- Gives the heel of a walking robot's foot its grip on a smooth laboratory floor.
- Datum: below the ankle axis; x outward, y back.
- Sole: flat and metal, x = −37 to 52 at the heel, back edge at y = 51. A window in it ends at y = 20. Flush screw heads lie within this area.
- A floor switch's Ø5 plunger comes through at x = 0, y = 39, from a Ø10.5 hole. It works with 1 to 3 mm between sole and floor.
- The same piece has to fit the left and the right foot, which are mirror images.
- Load: up to 162 N. The robot balances on one foot, so the heel must hardly sink.
- Two a year.

Grip asks for rubber, and balance asks for little of it. I use natural rubber sheet, 2 mm thick, cut by laser and bonded to the sole.

The pad covers the heel's full 89 mm width and is 28 long, from y = 23 to the back edge. At 162 N the mean pressure is 162 / (89 × 28) = 0.065 MPa. With a rubber stiffness of about 3 MPa it sinks some 0.04 mm.

An 8 mm hole lets the plunger move freely and still covers the edge of the sole's larger hole. The corners have a 3 mm radius.

The sheet is alike on both faces, so the pad is simply turned over for the other foot. It goes on last, since it covers screw heads.

The model, in FreeCAD:

```python
"""Heel pad."""

import FreeCAD as App
import Part
from FreeCAD import Vector

PAD_T = 2
TOE = -184
HEEL = 51
SOLE_OUT = 52
SOLE_IN = -37
SOLE_LAND = 28
SOLE_CORNER = 3
BLOCK_IN = 12
FLOOR_SWITCHES = (TOE + BLOCK_IN, HEEL - BLOCK_IN)
PAD_HOLE = 8

plunger = FLOOR_SWITCHES[1]

pad = Part.makeBox(SOLE_OUT - SOLE_IN, SOLE_LAND, PAD_T, Vector(SOLE_IN, HEEL - SOLE_LAND, 0))
corners = [e for e in pad.Edges if abs(e.CenterOfMass.z - PAD_T / 2) < 1e-6]
pad = pad.makeFillet(SOLE_CORNER, corners)
pad = pad.cut(Part.makeCylinder(PAD_HOLE / 2, PAD_T + 2, Vector(0, plunger, -1)))

result = pad
Part.show(result)
```
